- Keeps a pull rod's big end from walking off its eccentric in a crank-driven shear. It turns with the eccentric at 25 rpm.
- Eccentric: track 180 in diameter and 32 wide, with its centre 50 from the shaft's axis. The ring lies on its outboard face; the inboard side has a fixed flange.
- Big end: bronze bush 180 / 200, 31 wide, greased. Its end face may rub on the ring.
- Shaft: 65 in diameter, with two keys whose corners reach 37.6 from its axis. A spacer sleeve of 72 passes through the ring and bears on the eccentric.
- Room: a fixed bearing cup stands 8 from the eccentric's face.
- Load: only the rod's sideways drift, no cutting force.
- The rod is put on before the ring, and must come off again to renew the bush.
- 120 a year.

Because the rod has to go on and come off, one cheek of the track must be removable. A flat ring does it, laser cut from 6 mm bright C45 plate, whose smooth face can run against bronze without machining.

- **Outside 200, centred on the track:** it covers the bush's full 10 mm of wall and no more, so it doesn't rub on the rod.
- **Hole 78, centred on the shaft:** it sits 50 off the ring's centre. It clears the keys' corners by 1.4 and the spacer by 3, and the narrowest part of the ring is still 11 wide.
- **Thickness 6:** in the 8 mm of room it leaves 2 to the bearing cup.
- **Three countersunk M6 screws:** their heads lie flush, since a raised head would strike the cup. They stand on a 140 circle about the track's centre.

The model, in build123d:

```python
"""Locating ring."""

from math import cos, radians, sin
from build123d import *

PZ = (0, 0, 1)
NZ = (0, 0, -1)
ORIGIN = (0, 0, 0)
CUT = Mode.SUBTRACT


def polar(radius, angle):
    return radius * cos(radians(angle)), radius * sin(radians(angle))


def bolt_circle(d, count, start=0):
    return [polar(d / 2, start + 360 * k / count) for k in range(count)]


CLEAR = {3: 3.4, 4: 4.5, 5: 5.5, 6: 6.6, 8: 9, 10: 11, 12: 13.5}
THROW = 50
BIG_END_D = 200
RING_T = 6
RING_HOLES = [(THROW + x, y) for x, y in bolt_circle(140, 3)]


def at(place, way=PZ, across=None):
    """A place whose z points that way."""
    return Location(Plane(origin=place, x_dir=across, z_dir=way))


def row(places, way=PZ, across=None):
    return [at(place, way, across) for place in places]


def boss(d, length, places=(ORIGIN,), way=PZ, mode=Mode.ADD):
    with Locations(*row(places, way)):
        Cylinder(d / 2, length, align=(Align.CENTER, Align.CENTER, Align.MIN), mode=mode)


def drill(d, depth, places=(ORIGIN,), way=PZ):
    boss(d, depth, places, way, CUT)


def countersink(m, depth, places, way, below=0):
    """Clearance holes for ISO 10642 screws, whose heads lie so far below the face."""
    drill(CLEAR[m], depth, places, way)
    with Locations(*row(places, way)):
        Cone(1.12 * m + below, m / 2, 0.62 * m + below, align=(Align.CENTER, Align.CENTER, Align.MIN), mode=CUT)


with BuildPart() as p:
    boss(BIG_END_D, RING_T, [(THROW, 0, 0)])
    drill(78, RING_T)  # the shaft passes with its keys
    countersink(6, RING_T, [(*hole, RING_T) for hole in RING_HOLES], NZ)

result = p.part
```
